A gripper jaw carries a finger and rolls 6.35 mm outward. Datum, jaw closed: gripper centre, finger face z 0, x outward, z up.

Finger: M3 at x 6.425 and 12.775, 2 mm dowels at x 3.25 and 15.95. Its tip, 102 mm below, is pushed with 63 N, or 126 N in a jam.

Drive: a pinion at x 10.35, z 18.3, module 0.5, 20°, pitch radius 7, 5 mm wide.

Guide: on each side stands a rail with a 90° ridge, whose flanks would meet at y ±2.25, z 7.1. Between ridge and jaw, rollers 1.5 × 2 mm bear on 45° flanks that would meet at y ±0.13, z 7.1. Their centres span x 6.9 to 20.7 and travel half as far as the jaw. The jaw must stop each cage's 1.2 mm keel at x 5.

A fixed bar crosses at x below 2.3, from z 2.4 up. The housing's slot is 6.8 mm wide. Keep within x 26. Also M3 in the outer end, and a 1.6 mm pin hole in the -y side at x 9.6, z 3.1. Greased; 2,000 a year.

Raceways and rack teeth need a hard surface, while the finger threads must stay tough. 16MnCr5 allows both: the jaw is milled and tapped soft, the rack is cut, and the case is kept above the threads. Then the raceways are ground and the jaw is plated.

It is 22.1 mm long, 5.5 mm wide and 11.8 mm high. The rack runs along the top, with its pitch line at z 11.3, and reaches 1.5 mm past the pinion's axis when the jaw is open.

A V groove in each side leaves a web 1.6 mm thick and 19.75 mm long. In a jam it takes 126 × 109 = 13.7 Nm, or 132 MPa. Small reliefs at the roots of the flanks give the grinding wheel room.

Inboard of x 5 a rib is left on the groove's floor, and it stops the keel. The notch for the bar starts at z 2.2, so the finger face keeps its full length below it. The inner dowel hole grazes this notch, so dowels may enter only 2.2 mm.

CAD program (FreeCAD, mm):

```python
"""Jaw."""

import FreeCAD as App
import Part
from FreeCAD import Vector
import math

DRILL_POINT = 140
EDGE = 0.25
BODY_L = 50.8
BODY_Z = 9.0  # the housing's face that carries the rails
MODULE = 0.5
TEETH = 28
PRESSURE_ANGLE = 20
PITCH_R, TOOTH_PITCH = MODULE * TEETH / 2, math.pi * MODULE
AXIS_X, AXIS_Z = 10.35, 18.3
RAIL_T = 3.8
RIDGE_Y = 2.25
ROLLER_Z = BODY_Z - RAIL_T / 2
JAW_T = 5.5
ROLLER_D = 1.5
GROOVE_Y = RIDGE_Y - ROLLER_D * math.sqrt(2)  # where the flanks of the jaw's groove would meet
GROOVE_FLOOR_Y, GROOVE_FLOOR_W, ROOT_W = 0.8, 2.0, 0.4  # a relief for the grinding wheel at the root of each flank
STOP_X, STOP_Y, STOP_R = 5.0, 1.55, 0.75  # a rib left on the groove's floor, which meets the cage's keel
JAW_IN, JAW_OUT, JAW_R, JAW_EDGE = 0.15, 22.25, 0.5, 0.35
NOTCH_X, NOTCH_Z = 2.5, 2.2
JAW_PITCH_Z = AXIS_Z - PITCH_R
JAW_H = JAW_PITCH_Z + MODULE
JAW_GAPS = [AXIS_X + k * TOOTH_PITCH for k in range(-5, 7)]
FINGER_X = 9.6  # finger face: 2 x M3, 0.25 in apart, and 2 x 2 H7, 0.5 in apart
FINGER_SCREW_X = (FINGER_X - 3.175, FINGER_X + 3.175)
FINGER_DOWEL_X = (FINGER_X - 6.35, FINGER_X + 6.35)
# Bores: d, depth, drill, drill_depth, mouth
FINGER_HOLE = (3, 4, 2.5, 4.8, 3.2)
FINGER_DOWEL_HOLE = (2, NOTCH_Z, 1.9, 2.8, 2.2)  # the inner one grazes the notch, so a dowel stops short of the fixed bar
JAW_END_Z, JAW_END_HOLE = 2.2, (3, 3.2, 2.5, 4, 3.3)
PIN_D = 1.6
PIN_Z = 3.1
PIN_DEPTH = 2.5


def point_length(d):
    return d / 2 / math.tan(math.radians(DRILL_POINT / 2))


def prism(points, along):
    """A polygon's face, extruded."""
    return Part.Face(Part.makePolygon(points + points[:1])).extrude(along)


def turned(outline):
    """A solid of revolution about z from (radius, z) corners."""
    points = [Vector(r, 0, z) for r, z in outline]
    face = Part.Face(Part.makePolygon(points + points[:1]))
    return face.revolve(Vector(0, 0, 0), Vector(0, 0, 1), 360)


def drilled(d, depth):
    """What a drill takes out below z = 0."""
    return turned([(0, 0), (d / 2, 0), (d / 2, -depth), (0, -depth - point_length(d))])


def bored(d, depth, drill, drill_depth, mouth):
    """What a bore takes out below z = 0."""
    r, core = d / 2, drill / 2
    return turned([(0, 0), (mouth / 2, 0), (r, r - mouth / 2), (r, -depth), (core, -depth),
                   (core, -drill_depth), (0, -drill_depth - point_length(drill))])


def facing(shape, at, normal):
    """The shape with its origin at a point and its z along the normal."""
    place = App.Placement(Vector(*at), App.Rotation(Vector(0, 0, 1), Vector(*normal)))
    return shape.transformed(place.toMatrix())


def tooth_gap(x):
    """A rack's gap about its pitch line, open toward +z."""
    slope, half = math.tan(math.radians(PRESSURE_ANGLE)), TOOTH_PITCH / 4
    root, top = -1.25 * MODULE, 1.2 * MODULE
    corners = [(-half - root * slope, root), (half + root * slope, root), (half + top * slope, top), (-half - top * slope, top)]
    return prism([Vector(x + dx, -JAW_T, JAW_PITCH_Z + dz) for dx, dz in corners], Vector(0, 2 * JAW_T, 0))


def vee_point(along, off):
    """(y, z above the ridge's crest) of the point that lies so far along the ridge's upper flank, and so far off it toward the jaw."""
    return RIDGE_Y + (along - off) / math.sqrt(2), (along + off) / math.sqrt(2)


def lead_ins(x, end, off, way, start):
    """What chamfers both flanks of a raceway at its end x. They lie so far off the ridge's, and their metal on that side."""
    y, z = vee_point(start, off)
    metal_y, metal_z = vee_point(start, off + way * EDGE)
    wedges = []
    for leg in (1, -1):
        corners = [Vector(x, y, ROLLER_Z + leg * z),
                   Vector(x - end * EDGE, y, ROLLER_Z + leg * z),
                   Vector(x, metal_y, ROLLER_Z + leg * metal_z)]
        wedges.append(prism(corners, Vector(0, 1, leg).normalize() * RAIL_T))
    return wedges


def jaw_groove():
    """What is cut from the jaw's +y side: two flanks with their reliefs and lead-ins, and the floor as far as the cage's stop."""
    root = GROOVE_FLOOR_W / 2
    upper = [(JAW_T, JAW_T - GROOVE_Y), (GROOVE_Y + root, root), (GROOVE_FLOOR_Y, root),
             (GROOVE_FLOOR_Y, root - ROOT_W), (STOP_Y, root - ROOT_W)]
    outline = upper + [(y, -z) for y, z in reversed(upper)]
    flanks = prism([Vector(0, y, ROLLER_Z + z) for y, z in outline], Vector(BODY_L, 0, 0))

    near, far = STOP_X + STOP_R, STOP_X + JAW_OUT
    low, high = ROLLER_Z - STOP_R, ROLLER_Z + STOP_R
    sides = Part.makePolygon([Vector(near, GROOVE_FLOOR_Y, high), Vector(far, GROOVE_FLOOR_Y, high),
                              Vector(far, GROOVE_FLOOR_Y, low), Vector(near, GROOVE_FLOOR_Y, low)])
    stop = Part.Arc(Vector(near, GROOVE_FLOOR_Y, low), Vector(STOP_X, GROOVE_FLOOR_Y, ROLLER_Z),
                    Vector(near, GROOVE_FLOOR_Y, high)).toShape()
    floor = Part.Face(Part.Wire(sides.Edges + [stop])).extrude(Vector(0, JAW_T, 0))

    tools = [floor]
    for x, end in ((NOTCH_X, -1), (JAW_OUT, 1)):
        tools += lead_ins(x, end, ROLLER_D, 1, -EDGE)
    return flanks.multiFuse(tools).removeSplitter()


jaw = Part.makeBox(JAW_OUT - JAW_IN, JAW_T, JAW_H, Vector(JAW_IN, -JAW_T / 2, 0))
jaw = jaw.makeFillet(JAW_R, [e for e in jaw.Edges if abs(e.Vertexes[0].Z - e.Vertexes[-1].Z) > 1])
jaw = jaw.makeChamfer(JAW_EDGE, [e for e in jaw.Edges if abs(e.Vertexes[0].Z - e.Vertexes[-1].Z) < 1e-4])

# Notch for the fixed bar, and the rack
jaw = jaw.cut(Part.makeBox(2 * NOTCH_X, 2 * JAW_T, JAW_H, Vector(-NOTCH_X, -JAW_T, NOTCH_Z)))
for x in JAW_GAPS:
    jaw = jaw.cut(tooth_gap(x))

groove = jaw_groove()
jaw = jaw.cut(groove)
jaw = jaw.cut(groove.mirror(Vector(0, 0, 0), Vector(0, 1, 0)))

for hole, places in ((FINGER_HOLE, FINGER_SCREW_X), (FINGER_DOWEL_HOLE, FINGER_DOWEL_X)):
    for x in places:
        jaw = jaw.cut(facing(bored(*hole), (x, 0, 0), (0, 0, -1)))
jaw = jaw.cut(facing(bored(*JAW_END_HOLE), (JAW_OUT, 0, JAW_END_Z), (1, 0, 0)))
jaw = jaw.cut(facing(drilled(PIN_D, PIN_DEPTH), (FINGER_X, -JAW_T / 2, PIN_Z), (0, -1, 0)))

result = jaw.removeSplitter()
Part.show(result)
```
